Under the floor of a drone, the front landing leg bolts to a metal plate lying on the belly. A cross wall is needed just behind that plate, to pass landing loads into floor, keels and shell.

Heights are from the body's seam plane, x from its centreline:
- Floor underside at z = -138, reaching x = ±85.
- Belly inside at z = -170.5, flat to x = ±44, then curving up through about x = ±122 at z = -138.
- Two lengthwise keels, 4 mm thick, from x = ±44 to ±48. They run through the wall's place and are notched from above down to z = -154.
- The plate's rear edge is 88 mm wide and 6 mm high; it butts against the wall.
- Hard landing: about 920 N upward on the plate, shared by its four edges.
- Damp is possible. Quantity: 50 a year.
- Fuel hoses pass overhead, outside the floor's right edge. The belly's drain hole is on the centreline, 246 mm behind the wall, with drain notches in the keels beside it. The 72 mm long bay ahead of the wall has no drain.

A flat wall about 32 mm high is a job for laser-cut birch plywood. I take 4 mm, the same sheet as the keels, and varnish it against damp, except where it is glued: there the epoxy would hold only to the varnish.

The keels are notched from above, so this wall is slotted from below, up to z = -154. The two half-laps slide together and hold each other square while the glue sets. Each slot is 4.2 mm wide for a 4 mm keel.

The wall could stop at the floor's edge, but I run it out to the shell on both sides. That gives a long glue line along the belly curve and spreads the leg's load into the skin.

The glued edges are not heavily loaded. Less its rounded corners, the plate's four edges offer about 1,600 mm², so 920 N makes roughly 0.6 N/mm².

Without openings, the wall dams the belly: water or leaked petrol can stand up to 32 mm deep ahead of it, with no way to the drain. So I cut a half-round notch of 5 mm radius in its lower edge at x = ±60, outside each keel, and an 8 mm hole on the centreline at z = -160, just above the plate. All three are kept free of glue. The plate's own 40 × 48 mm opening lies below that hole and would still hold about 11 ml, so I ask the plate's designer to have it filled flush with thickened epoxy. What then stays behind is a film about 0.5 mm deep.

The model, in FreeCAD:

```python
"""Gear former 1, the cross wall behind the front leg's plate.

Drawn lying flat: x is the brief's x, y is its height z, and the thickness runs along z, toward the nose."""

import math
import FreeCAD as App
import Part
from FreeCAD import Vector

BOND = 0.15
PLAY = 0.2  # of a tab or tube in its cut hole
DRAFT = math.tan(math.radians(5))  # of a formed wall at its rim
PLY = 4
HULL_WALL = 1.5
BELLY = 172
NOSE_Y = -610
HULL = (  # y, half width, crown, depth, half width of the flat belly
    (-620, 74, 16, 160, 12), (NOSE_Y, 86, 18, 163, 16), (-585, 111, 24, 170, 26), (-545, 134, 34, BELLY, 36), (-470, 155, 53, BELLY, 44),
    (-350, 168, 84, BELLY, 44), (-200, 174, 111, BELLY, 44), (-50, 175, 123, BELLY, 44), (100, 173, 120, BELLY, 44),
    (280, 165, 105, BELLY, 44), (490, 138, 79, BELLY, 44), (560, 121, 72, 160, 34), (640, 101, 63, 125, 22),
    (800, 70, 49, 72, 10), (996, 52, 38, 45, 6), (1150, 45, 35, 38, 5), (1270, 32, 27, 28, 4), (1358, 12, 11, 11, 2))
HULL_FULLNESS = (0.7, 0.62)  # how far the side runs straight, and the bottom
FLOOR_Z = -134
KEEL_X, KEEL_LAP_Z, GEAR_FORMERS = 44, -154, (-384, 436)  # two keels and two formers box each gear plate in
DRAIN_WAYS = ((-60, -169.5, 10), (60, -169.5, 10), (0, -160, 8))  # x, z, diameter: a notch in the lower edge outside each keel, and a hole just above the plate
FAR = 2000


def slopes_of(rows):
    rates = [[(v - u) / (b[0] - a[0]) for u, v in zip(a, b)] for a, b in zip(rows, rows[1:])]
    return [rates[0], *([2 * p * q / (p + q) if p * q > 0 else 0 for p, q in zip(a, b)] for a, b in zip(rates, rates[1:])), rates[-1]]


HULL_SLOPES = slopes_of(HULL)


def blend(rows, slopes, s):
    """The row at s, on curves that pass through the given rows and never overshoot them."""
    k = sum(row[0] <= s for row in rows) - 1
    h = rows[k + 1][0] - rows[k][0]
    t = (s - rows[k][0]) / h
    return [(1 + 2 * t) * (1 - t) ** 2 * a + t * (1 - t) ** 2 * h * p + t * t * (3 - 2 * t) * b + t * t * (t - 1) * h * q
            for a, b, p, q in zip(rows[k], rows[k + 1], slopes[k], slopes[k + 1])]


def bezier(poles, t):
    weights = ((1 - t) ** 3, 3 * t * (1 - t) ** 2, 3 * t * t * (1 - t), t**3)
    return tuple(sum(w * pole[i] for w, pole in zip(weights, poles)) for i in (0, 1))


def hull_point(s, t):
    """On the left side of the lower hull, from the rim at t = 0 to the flat belly at t = 1; b is the depth."""
    straight, square = HULL_FULLNESS
    _, half, _, high, belly = blend(HULL, HULL_SLOPES, s)
    poles = ((half, 0), (half - DRAFT * straight * high, straight * high), (belly + square * (half - belly), high), (belly, high))
    a, b = bezier(poles, t)
    return -a, b


def normal(s, t):
    """Outward, as (s, a, b)."""
    (a0, b0), (a1, b1) = hull_point(s, max(t - 1e-4, 0)), hull_point(s, min(t + 1e-4, 1))
    (c0, d0), (c1, d1) = hull_point(s - 0.05, t), hull_point(s + 0.05, t)
    way = ((c1 - c0) * (b1 - b0) - (d1 - d0) * (a1 - a0), -0.1 * (b1 - b0), 0.1 * (a1 - a0))
    return [part / math.hypot(*way) for part in way]


def inset(s, t, depth):
    """The point of section s that lies so deep under the surface."""
    source = s
    for _ in range(3):
        way = normal(source, t)
        source = s + depth * way[0]
    a, b = hull_point(source, t)
    return a - depth * way[1], b - depth * way[2]


def spline(points):
    curve = Part.BSplineCurve()
    curve.interpolate(Points=points, Parameters=[float(k) for k in range(len(points))])
    return curve.toShape()


def hull_outline(stations, depth=HULL_WALL + BOND):
    """The lower hull's inside, closed across the rim; of several stations, the innermost."""
    left = []
    for k in range(13):
        choices = [inset(s, k / 12, depth) for s in stations]
        left.append(Vector(max(a for a, _ in choices), -min(b for _, b in choices), 0))
    left[0].y = 0
    right = [Vector(-p.x, p.y, 0) for p in reversed(left)]
    return Part.Face(Part.Wire([
        spline(left),
        Part.makeLine(left[-1], right[0]),
        spline(right),
        Part.makeLine(right[-1], left[0]),
    ]))


def keel_slots():
    return [Part.makeBox(PLY + PLAY, FAR, PLY, Vector(x - PLAY / 2, KEEL_LAP_Z - FAR, 0))
            for x in (KEEL_X, -KEEL_X - PLY)]


def make_gear_former(k):
    former = hull_outline([GEAR_FORMERS[k], GEAR_FORMERS[k] + PLY]).extrude(Vector(0, 0, PLY))
    former = former.cut(Part.makeBox(2 * FAR, FAR, PLY, Vector(-FAR, FLOOR_Z - PLY, 0)))
    for slot in keel_slots():
        former = former.cut(slot)
    for x, z, d in DRAIN_WAYS:
        former = former.cut(Part.makeCylinder(d / 2, PLY, Vector(x, z, 0)))
    return former


result = make_gear_former(0)
Part.show(result)
```
